- Holds 16 L of pesticide or liquid fertiliser on a spraying drone, and lifts out by hand.
- Datum: middle between two support ledges, z = 0 on their tops; x across, y aft.
- Ledges: x = 142 to 164 on both sides, y = ±45.
- Guides below them: faces at x = ±139.5. Each has two upright ribs that reach in to x = ±134, 31 mm apart about y = 0.
- Outlet: a welded boss for a 30 mm hole, flange 42 mm, at x = 0, y = 11, z = -296.
- Screw cap: bore 90.6 mm, right-hand thread groove to 93.8 mm, pitch 5 mm. It is filled from the side.
- Room: y = -91 to 92. Folded arms pass at x = ±193, z = 28 to 64.
- Load: 157 N of liquid.
- 10,000 a year.

The ledges decide the form: a narrow belly hangs between the guides, and a wider head rests on them. The belly is 266 mm wide and holds about 11 L. The head is 364 mm wide, clear of the folded arms, and holds about 5.5 L up to the filler's lower lip. The step between them is the shoulder that carries the load. With its 1 degree of draft alone, it would touch each ledge only at y = 0 and stand 0.8 mm clear at y = ±45, and the tank could rock. So it rests on a flat land over each ledge, 26 mm wide and 94 mm long, which stands out from the drafted face by 0.5 mm at y = 0.

HDPE withstands the chemicals, and blow moulding makes a closed tank in one piece. The wall is 2.6 mm. Corners are well rounded, since the plastic thins where it stretches into them.

A raised bead down each side stands between the guide's ribs and keeps the tank from sliding fore and aft. The floor falls 18 mm from its sides to a flat middle, where the outlet is drilled, so little liquid stays behind. The draft tips this middle too, by 1 degree to either side of y = 0, and alone would leave a gap of up to 0.6 mm at the boss's flange. So a flat land, 46 mm wide and 70 mm long, lies round the outlet for a tight weld.

The filler neck is 90 mm across with one and a half turns of thread. It leans 26 degrees to one side, toward the person who pours.

The tank is lifted out by hand. Full, it weighs about 17 kg, and the head overhangs the ledges by only 18 mm, with an edge rounded to 15 mm, which gives no grip. So it has a hollow handle moulded on its top, over x = 0, like a canister's, with an opening 100 mm long and 35 mm high that runs through along y. The mould's halves pinch the plastic together in the opening, and the web is cut out. The bar is 20 mm high and 30 mm wide. One leg stands on the fold where the top turns down to the filler, 13 mm clear of a cap 118 mm across. The other spreads toward the fold at the far end. Both folds run across the tank and carry the pull to its walls.

CAD program (build123d, mm):

```python
"""Tank. The tops of the ledges, z = 0 in the brief, lie at z = 558 here."""

import functools
import math
from build123d import *

GEAR_Y = 20
TANK_Y, TANK_WALL, TANK_FLOOR, TANK_SHOULDER = 9, 2.6, 262, 558
LAND_H = 0.5  # how far the flat lands stand out from the drafted faces, at y = 0
TANK_BELLY = [(-133, 280), (-45, TANK_FLOOR + LAND_H), (45, TANK_FLOOR + LAND_H), (133, 280), (133, 600), (-133, 600)]
TANK_HEAD = [(-182, TANK_SHOULDER + LAND_H), (182, TANK_SHOULDER + LAND_H), (182, 616), (70, 670), (57, 682), (-146, 682), (-182, 620)]
TANK_LANDS = [(-153, TANK_SHOULDER, 26, 47), (153, TANK_SHOULDER, 26, 47), (0, TANK_FLOOR, 46, 35)]  # x, z, width, half length: over the ledges, and round the outlet
TANK_HANDLE = [(50, 650), (68, 650), (68, 737), (-64, 737), (-150, 650), (-50, 650), (-50, 717), (50, 717)]  # its legs reach down into the head
TANK_HANDLE_HALF = 15
TANK_BELLY_HALF, TANK_HEAD_HALF, BEAD_HALF, BEAD_X = 78, 88, 15, 137
FILLER_X, FILLER_Z, FILLER_TILT, FILLER_D, FILLER_PITCH = 142, 674, 26, 90, 5
RIDGE_Z = -15
RIDGE_TURNS = 1.5
CAP_ROOT_D = 93.8
OUTLET_D = 30


def spot(u, v, h, along):
    """A point of an outline (u, v) at h along the axis named."""
    return Vector(*{"z": (u, v, h), "y": (u, h, v), "x": (h, u, v)}[along])


def oblong(u0, u1, v0, v1):
    return [(u0, v0), (u1, v0), (u1, v1), (u0, v1)]


def outline(points, radii, h, inset=0, along="z"):
    """An anticlockwise polygon with rounded corners, drawn in by inset."""
    corners = []
    for k, point in enumerate(points):
        p, r = Vector(*point), radii[k] if isinstance(radii, list) else radii
        come, go = (p - Vector(*points[k - 1])).normalized(), (Vector(*points[(k + 1) % len(points)]) - p).normalized()
        turn = math.atan2(come.cross(go).Z, come.dot(go))
        inward = Vector(-come.Y - go.Y, come.X + go.X).normalized()
        p += inward * (inset / math.cos(turn / 2))
        r = max(r - math.copysign(1, turn) * inset, 0.4) if r else 0
        run = r * abs(math.tan(turn / 2))
        crown = p + inward * math.copysign(r / math.cos(turn / 2) - r, turn)
        corners.append([spot(q.X, q.Y, h, along) for q in ((p - come * run, crown, p + go * run) if r else (p,))])
    edges = []
    for corner, following in zip(corners, corners[1:] + corners[:1]):
        if len(corner) == 3:
            edges.append(Edge.make_three_point_arc(*corner))
        edges.append(Edge.make_line(corner[-1], following[0]))
    return Wire(edges)


def edges_at(shape, h, along="z"):
    """The edges that lie in the plane at h."""
    return [e for e in shape.edges() if all(abs((e @ t).dot(spot(0, 0, 1, along)) - h) < 1e-4 for t in (0, 0.5, 1))]


def stack(levels, along="z", first=0, last=0):
    """A ruled loft through levels (h, points, radii, inset); first and last round the edges of its ends."""
    solid = Solid.make_loft([outline(points, radii, h, inset, along) for h, points, radii, inset in levels], ruled=True)
    for radius, level in ((first, levels[0]), (last, levels[-1])):
        if radius > 0:
            solid = solid.fillet(radius, edges_at(solid, level[0], along))
    return solid


def cushion(points, radii, half, draft, along="z", edge=0, inset=0):
    """An extrusion to both sides of its parting plane, drafted each way."""
    end = inset + half * math.tan(math.radians(draft))
    return stack([(-half, points, radii, end), (0, points, radii, inset), (half, points, radii, end)], along, edge, edge)


def peg(d, h0, h1, u=0, v=0, draft=0, along="z"):
    """A round boss or hole, d across at h0, that narrows by its draft toward h1."""
    plane, length = Plane(spot(u, v, h0, along), z_dir=spot(0, 0, h1 - h0, along)), abs(h1 - h0)
    if draft:
        return Solid.make_cone(d / 2, d / 2 - length * math.tan(math.radians(draft)), length, plane)
    return Solid.make_cylinder(d / 2, length, plane)


def turned(profile, along="z"):
    """A revolve of corners (radius, height) or (radius, height, fillet)."""
    wire = outline([p[:2] for p in profile], [p[2] if len(p) > 2 else 0 for p in profile], 0, along="y")
    solid = Solid.revolve(Face(wire), 360, Axis.Z)
    return {"z": solid, "x": solid.rotate(Axis.Y, 90), "y": solid.rotate(Axis.X, -90)}[along]


def filler():
    """The middle of the filler neck's mouth."""
    return Pos(FILLER_X, 0, FILLER_Z) * Rot(0, FILLER_TILT, 0)


@functools.cache
def tank_body(wall=0, reach=0):
    neck = FILLER_D / 2 - wall
    with BuildPart() as body:
        add(cushion(TANK_BELLY, 26, TANK_BELLY_HALF - wall, 1, "y", 20 - wall, wall))
        add(cushion(TANK_HEAD, [15, 15, 12, 8, 16, 22, 22], TANK_HEAD_HALF - wall, 1, "y", 12 - wall, wall))
        under = body.edges().filter_by(lambda e: all(abs((e @ t).Z - TANK_SHOULDER - LAND_H - wall - 0.8) < 0.9 for t in (0, 0.5, 1)))
        fillet(under.filter_by(lambda e: all(abs(p.X) < BEAD_X and abs(p.Y) < TANK_BELLY_HALF + 0.1 for p in e.vertices())), 2 + wall)
        for x, z, width, half in TANK_LANDS:  # flat, without draft
            add(cushion(oblong(x - width / 2, x + width / 2, z, z + 10), 0, half - wall, 0, "y", 0, wall))
        add(cushion(TANK_HANDLE, [8, 8, 14, 14, 8, 8, 8, 8], TANK_HANDLE_HALF - wall, 1, "y", 6 - wall, wall))  # hollow, and open to the head
        bead = oblong(-BEAD_X, BEAD_X, 310, 580)
        add(stack([(s * (y - 0.4 * wall), bead, 12, inset + wall) for s, y, inset in ((-1, BEAD_HALF + 1, 6), (-1, BEAD_HALF - 5, 0.2), (0, 0, 0), (1, BEAD_HALF - 5, 0.2), (1, BEAD_HALF + 1, 6))], "y"))
        add(filler() * Rot(0, 0, 45) * turned([(0, -42 - wall), (neck + 6, -42 - wall), (neck + 6, -39 - wall / 3), (neck, -31 - wall / 3), (neck, reach), (0, reach)]))
    return body.part


def helix(radius, crest, depth, z, turns):
    """A right-hand thread of 60 degrees, in half turns: its crest is so wide at this radius, and starts at z."""
    foot = crest / 2 + depth * math.tan(math.radians(30))
    section = Face(Wire.make_polygon([(radius - depth, 0, -foot), (radius, 0, -crest / 2), (radius, 0, crest / 2), (radius - depth, 0, foot)]))
    half = Solid.sweep(section, Edge.make_helix(FILLER_PITCH, FILLER_PITCH / 2, radius), is_frenet=True)
    return [Pos(0, 0, z + k * FILLER_PITCH / 2) * Rot(0, 0, 90 + 180 * k) * half for k in range(round(2 * turns))]


def neck_thread():
    return [filler() * half for half in helix(CAP_ROOT_D / 2 - 0.3, 1, 2.2, RIDGE_Z, RIDGE_TURNS)]


with BuildPart() as tank:
    add(tank_body())
    add(neck_thread())
    add(tank_body(TANK_WALL, 1), mode=Mode.SUBTRACT)
    add(peg(OUTLET_D, TANK_FLOOR - 1, TANK_FLOOR + 8, 0, GEAR_Y - TANK_Y), mode=Mode.SUBTRACT)  # outlet

result = tank.part
```
